A spinning-disc sprayer hangs under a drone's motor in a split housing. This is the half with the screw heads. The datum is on the motor's axis at the shoulder of its collar, where the spigot begins; sizes run inboard and down, and the joint is the mid-plane.

- The collar ends in a twelve-sided spigot, 26 mm across flats and 11 mm long, with a 30 mm flange below it.
- A valve has a 14 mm hexagonal neck at 50 mm down, with a 2.9 mm groove.
- The spray motor is 50 mm across, centred 87 mm inboard, its underside 111 mm down. It has M3 side threads 10 and 26 mm above that.
- The other half has 2.3 mm pilots at (27, 21), (24, 48) and (76, 33).
- A landing skid passes close by: stay within 30 mm of the spray motor's axis, elsewhere within 20 mm of the mid-plane.
- Chemicals and washing.
- 60,000 a year.

The housing has to hold three things without extra brackets, so the shell's own edges grip them. Half of a twelve-sided opening closes on the collar's spigot and keeps the lance from turning, and a rib above the flange carries its weight. The 2 mm floor enters the groove in the valve's neck, where a half hexagon stops the valve from twisting.

Round the spray motor the shell becomes half a barrel, 54 mm across, with two M3 screws straight into the motor. The neck is 36 mm across and the rest is a flat body 16 mm deep on this side, all inside the skid's limit. Three deep wells take the heads of the joint's screws close to the mid-plane, so short screws do.

Glass-filled nylon is stiff enough at a 2 mm wall and bears the chemicals. Everything draws square to the joint, the motor's screw holes included.

The model, in CadQuery:

```python
"""Front lance cap. The half toward +y (side 1) takes the screw heads, the other their threads.

The origin is on the motor's axis, 176 above the brief's datum; x runs outboard, z up, and the joint is y = 0.
"""

import math
import cadquery as cq

COLLAR_END = 176
NECK_D = 36
SPIGOT_D = 26
SPIGOT_END = 187
LANCE_HALF, LANCE_WALL, BARREL_D, BARREL_H, BARREL_SEAM, VALVE_FLATS = 16, 2, 54, 54, 17, 14
BARREL_SCREWS = [(0, 10), (0, 26)]
LANCE = dict(
    atomizer=(-87, -287), valve=-226, screws=[(-27, -197), (-24, -224), (-76, -209)],
    outline=[(16, -197), (-14, -197), (-26, -179), (-60, -179), (-90, -199), (-105, -241), (-66, -249), (-28, -249), (-15, -226), (16, -226)],
)
CLEAR = {3: 3.4}


def sketch(points, y, r, inset):
    """A wire through the counterclockwise points (x, z) at y, its corners rounded by r and its edges moved in by inset."""
    p = [cq.Vector(*q) for q in points]
    wire = cq.Workplane("XZ", origin=(0, y, 0))
    for i, q in enumerate(p):
        a, b = (q - p[i - 1]).normalized(), (p[(i + 1) % len(p)] - q).normalized()
        tip = q + cq.Vector(0, 0, 1).cross(a + b) * (inset / (1 + a.dot(b)))
        bend = math.atan2(a.cross(b).z, a.dot(b))
        radius = max(r - math.copysign(1, bend) * inset, 0.3)
        reach = radius * math.tan(abs(bend) / 2)
        start, end = tip - a * reach, tip + b * reach
        middle = tip + (b - a).normalized() * (radius / math.cos(bend / 2) - radius)
        wire = wire.moveTo(start.x, start.y) if i == 0 else wire.lineTo(start.x, start.y)
        wire = wire.threePointArc((middle.x, middle.y), (end.x, end.y))
    return wire.close().val()


def turn(profile, x=0):
    """A profile of (radius, height) revolved about the upright axis at x."""
    return cq.Workplane("XZ", origin=(x, 0, 0)).polyline(profile).close().revolve(360, (0, 0, 0), (0, 1, 0))


def bore(d, y0, y1, centres, draft=0):
    """Round tools along y at centres (x, z), d across at y0 and narrowing by the draft."""
    return (
        cq.Workplane("ZX", origin=(0, y0, 0))
        .pushPoints([(v, u) for u, v in centres])
        .circle(d / 2)
        .extrude(y1 - y0, taper=draft)
    )


def lance_body(inset):
    x, z = LANCE["atomizer"]
    neck, barrel, top = NECK_D / 2 - inset, BARREL_D / 2 - inset, -COLLAR_END - 0.3 - inset
    sizes = [(-LANCE_HALF + inset, 3.4 + inset * 0.5), (-LANCE_HALF + 3 + inset * 0.5, 0.4 + inset), (0, inset)]
    sizes += [(-y, i) for y, i in sizes[1::-1]]
    body = cq.Workplane(obj=cq.Solid.makeLoft([sketch(LANCE["outline"], y, 5, i) for y, i in sizes], True))
    return (
        body
        .union(turn([(0, top), (neck, top - 0.6), (neck, -205), (neck - 7, -212 + inset), (0, -213 + inset)]))
        .union(turn([(0, z + BARREL_H - inset), (barrel - 4, z + BARREL_H - 1 - inset), (barrel, z + BARREL_H - 5 - inset / 2), (barrel, z + 1 - inset), (0, z - inset)], x))
    )


# Openings on the seam: for the collar's spigot and the valve's neck.
spigot_port = (
    cq.Workplane("XY", origin=(0, 0, -SPIGOT_END - 1))
    .polygon(12, SPIGOT_D / math.cos(math.radians(15)))
    .extrude(SPIGOT_END - COLLAR_END + 3)
)
valve_port = (
    cq.Workplane("XY", origin=(0, 0, LANCE["valve"] - 3))
    .polygon(6, VALVE_FLATS / math.cos(math.radians(30)))
    .extrude(9)
)

screws = LANCE["screws"]
room = (
    lance_body(LANCE_WALL)
    .cut(turn([(5, -SPIGOT_END + 2), (20, -SPIGOT_END + 2.4), (20, -SPIGOT_END), (5, -SPIGOT_END + 0.4)]))  # rib over the collar's flange
    .cut(bore(10, 0, LANCE_HALF, screws, draft=-1))
)

x, z = LANCE["atomizer"]
barrel_screws = [(x + u, z + v) for u, v in BARREL_SCREWS]
half = cq.Workplane("XY").box(300, 50, 500, centered=False).translate((-200, 0, -500))
shell = (
    lance_body(0)
    .cut(room)
    .cut(spigot_port)
    .cut(valve_port)
    .intersect(half)
    .cut(turn([(BARREL_D / 2 - 0.4, z + BARREL_SEAM), (BARREL_D / 2 + 0.4, z + BARREL_SEAM - 0.8), (BARREL_D / 2 + 0.4, z + BARREL_SEAM + 0.8)], x))
    .cut(bore(7, BARREL_D / 2 - 0.4, 30, barrel_screws))
    .cut(bore(CLEAR[3], 20, 30, barrel_screws))
    .cut(bore(6.4, 2.5, LANCE_HALF + 1, screws, draft=-1))
    .cut(bore(3.2, 0, 3, screws))
)

result = shell
```
